A reaction wheel steers the satellite with a steel flywheel at 6,000 rpm. We need the lid that keeps dust and loose cable away from it.

Heights are from the base plate's upper face, radii from the wheel's axis. The flywheel has a 159 mm radius, and its screw heads end at 75 mm. The base plate reaches 187 mm. It has a groove for a 3 mm O-ring, from 170.5 to 174.5 mm radius, and twelve M4 threads at 181 mm.

The base has a filter vent, so pressure is equal on both sides of the lid, on the ground and during ascent. Launch gives 20 g. The lid comes off for balancing and repair. Four wheels a satellite make 20 lids a year.

Because the case is vented, the lid carries no pressure. Sealed, it would face about 9 kN at one bar. It can therefore be thin: 1.5 mm 5052-H32, spun on a mandrel, then trimmed and drilled.

The inside is 164 mm in radius at the top and 165 mm at the rim, a slight taper that lets it off the mandrel. Inside, it is 80 mm high. That leaves 5 mm round the flywheel and 5 mm over its screw heads.

The rim turns out to 187 mm. Its bend ends at about 169.5 mm, so the O-ring's whole groove lies under flat metal.

Twelve 4.5 mm holes at 181 mm put a screw every 95 mm, to press a thin rim evenly on the ring. The lid weighs about 0.8 kg, so at 20 g each screw takes only 13 N.

CAD program (FreeCAD, mm):

```python
"""Wheel cover, drawn upside down: z = 0 is the inner face of its top, and its rim meets the base plate at z = 80."""

import math
import FreeCAD as App
import Part
from FreeCAD import Vector

WHEEL_COVER_PCR = 181
WHEEL_COVER, WHEEL_COVER_T, WHEEL_COVER_SCREWS = [(0, 0), (164, 0), (165, 80), (187, 80)], 1.5, 12
CLEAR = {4: 4.5}
PLUS_Z = Vector(0, 0, 1)
MINUS_Z = Vector(0, 0, -1)


def sin(a):
    return math.sin(math.radians(a))


def cos(a):
    return math.cos(math.radians(a))


def circle(r, count, z=0, first=0):
    return [Vector(r * cos(first + 360 * k / count), r * sin(first + 360 * k / count), z) for k in range(count)]


def outline(points):
    """A closed face in the XZ plane; a corner's third number is its radius."""
    corners = [Vector(p[0], 0, p[1]) for p in points]
    starts, ends, arcs = [], [], []
    for k, point in enumerate(points):
        corner = corners[k]
        if len(point) == 2:
            starts.append(corner)
            ends.append(corner)
            arcs.append(None)
            continue
        r = point[2]
        back = (corners[k - 1] - corner).normalize()
        ahead = (corners[(k + 1) % len(corners)] - corner).normalize()
        half = back.getAngle(ahead) / 2
        start = corner + back * (r / math.tan(half))
        end = corner + ahead * (r / math.tan(half))
        middle = corner + (back + ahead).normalize() * (r / math.sin(half) - r)
        starts.append(start)
        ends.append(end)
        arcs.append(Part.Arc(start, middle, end).toShape())
    edges = []
    for k, arc in enumerate(arcs):
        if arc:
            edges.append(arc)
        edges.append(Part.LineSegment(ends[k], starts[(k + 1) % len(starts)]).toShape())
    return Part.Face(Part.Wire(edges))


def strip(line, t, r):
    """The corners of a sheet of thickness t that lies to the right of a line, bent with inner radius r."""
    ways = [Vector(b[0] - a[0], b[1] - a[1], 0).normalize() for a, b in zip(line, line[1:])]
    near, far = [], []
    for point, a, b in zip(line, ways[:1] + ways, ways + ways[-1:]):
        out = Vector(a.y + b.y, -a.x - b.x, 0) * (t / (1 + a.dot(b)))
        turn = a.cross(b).z
        radii = ((), ()) if abs(turn) < 1e-6 else ((r,), (r + t,)) if turn > 0 else ((r + t,), (r,))
        near.append((*point, *radii[0]))
        far.append((point[0] + out.x, point[1] + out.y, *radii[1]))
    return near + far[::-1]


def spun(line, t):
    """The section of a sheet spun over a mandrel of that line."""
    return strip(line, t, 2 * t)


def make_wheel_cover():
    cover = outline(spun(WHEEL_COVER, WHEEL_COVER_T)).revolve(Vector(0, 0, 0), PLUS_Z, 360)
    mouths = circle(WHEEL_COVER_PCR, WHEEL_COVER_SCREWS, WHEEL_COVER[-1][1])
    return cover.cut([Part.makeCylinder(CLEAR[4] / 2, WHEEL_COVER_T, mouth, MINUS_Z) for mouth in mouths])


result = make_wheel_cover()
Part.show(result)
```
